- Half of a 7.5 m gantry runway. Two equal lengths are joined end to end at the middle; the shop handles lengths up to 6 m.
- Supports: columns and braces leave about 4.7 m free between them.
- Load: up to 17.2 kN rolls along a rail whose line lies 75 mm inward of the beam's middle.
- Sag under that load: at most 5 mm.
- On top it carries a flat bar for the rail, on its inner side a bar for a rack, and underneath the column seats. 
- Indoor use, painted surroundings.
- Needed: 48 lengths a year.

The rail is off centre, so the beam is twisted as well as bent: 17.2 kN x 75 mm = 1.3 kN m. An open I-section is weak in twist; in a closed tube with 8 mm walls this adds only about 2 MPa of shear. That settles a rectangular hollow section in S355.

A section 250 mm wide and 200 mm high has I = 43.6 million mm4. With the load in the middle of 4.7 m, taken as simply supported, it sags 4 mm. Its flat faces take the rail bar, rack bar and seats without packing.

Each piece is a plain 3,750 mm length sawn square at both ends. Equal halves keep within the shop's 6 m and make all four pieces in a machine the same. The butt joint is bevelled by hand and welded through.

CAD program (CadQuery, mm):

```python
"""Runway tube."""

import cadquery as cq

RUNWAY = (250, 200, 8)
RUNWAY_HALF = 3750  # two lengths butt-welded, as the saw takes 6 m

width, depth, wall = RUNWAY
length = RUNWAY_HALF

bore = (
    cq.Workplane("XY")
    .rect(width - 2 * wall, depth - 2 * wall)
    .extrude(length)
    .edges("|Z")
    .fillet(wall)
)

tube = (
    cq.Workplane("XY")
    .rect(width, depth)
    .extrude(length)
    .edges("|Z")
    .fillet(2 * wall)
    .cut(bore)
)

result = tube
```
